This seal closes a wall opening round a conduit, an optical fibre and some leads, and keeps workshop dust out. The fibre has a large end piece already fitted, so the seal must go on from the side.

With z from the wall outwards: the wall's hole is Ø40. A clamp over the seal has a recess at least 50 mm across and 5 mm deep, then a bore tapering from Ø34 at z 5 to Ø30.5 at z 24. The conduit starts at z 6. It is Ø26 over its ribs and Ø23 in its grooves, with 4.5 mm pitch, ribs 2 mm wide at the top and grooves 1.5 mm wide at the bottom. It must not pull out.

Inside the conduit run the Ø6 fibre and, beside it, a Ø5 cable with three Ø1.6 and two Ø1.2 cores. Four pieces go into each machine, 1,600 a year.

To go on from the side, the seal is split along its axis into two equal halves, and one mould makes both. EPDM suits a static dust seal. It is pressed, with the mould parting at the flat side.

The floor is a Ø46 disc, 6 mm thick. It overlaps the wall's hole by 3 mm all round, and the 5 mm recess squeezes it by 1 mm. The sleeve follows the clamp's taper outside. Inside it has ribs that lie in the conduit's grooves, so the conduit can't slide out while the clamp holds the halves together.

Two 7 mm holes, 9 mm apart, lie on the split, one for the fibre and one for the leads. A 5.6 mm hole would grip the Ø6 fibre with 0.4 mm of squeeze, but it is too small for the leads: they add up to 28 mm² and it has 24.6 mm², so the halves would stand open there. Bundled, the leads need Ø6.8. Both holes are Ø7 because one half is turned round to face the other, so they match only if the two holes are equal. That leaves 0.5 mm all round the fibre, and gaps round and between the leads, which would let dust through. Butyl sealing tape fills both holes: it is wrapped round the fibre and pressed round and between the leads before the halves close.

The model, in CadQuery:

```python
"""Gland seal. One of two halves. Their ribs lie in the conduit's grooves, where the gland's cone keeps them; their floor shuts the wall's hole."""

import cadquery as cq

GLAND_H = 24
GLAND_BORES = (34, 30.5)  # at the root and the tip; the fibre's end piece passes
SEAL_D, SEAL_T, SEAL_HOLE, SEAL_XS = 46, 6, 7, (-4.5, 4.5)  # its holes are for the fibre and the leads, equal so that two halves match; sealing tape fills them
CONDUIT_D = 26
CONDUIT_ROOT = 23
CONDUIT_PITCH = 4.5


def corrugations():
    """The conduit's outside within a gland, as (radius, z)."""
    rib = ((CONDUIT_D, 0), (CONDUIT_D, 2), (CONDUIT_ROOT, 2.5), (CONDUIT_ROOT, 4))
    return [(d / 2, SEAL_T + k * CONDUIT_PITCH + z) for k in range(round((GLAND_H - SEAL_T) / CONDUIT_PITCH)) for d, z in rib] + [(CONDUIT_D / 2, GLAND_H)]


holes = cq.Workplane("XY").pushPoints([(x, 0) for x in SEAL_XS]).circle(SEAL_HOLE / 2).extrude(SEAL_T)

seal = (
    cq.Workplane("XZ")
    .polyline([(0, 0), (SEAL_D / 2, 0), (SEAL_D / 2, SEAL_T), (GLAND_BORES[0] / 2, SEAL_T), (GLAND_BORES[1] / 2, GLAND_H), *corrugations()[::-1], (0, SEAL_T)])
    .close()
    .revolve(180, (0, 0), (0, 1))
    .cut(holes)
)

result = seal
```
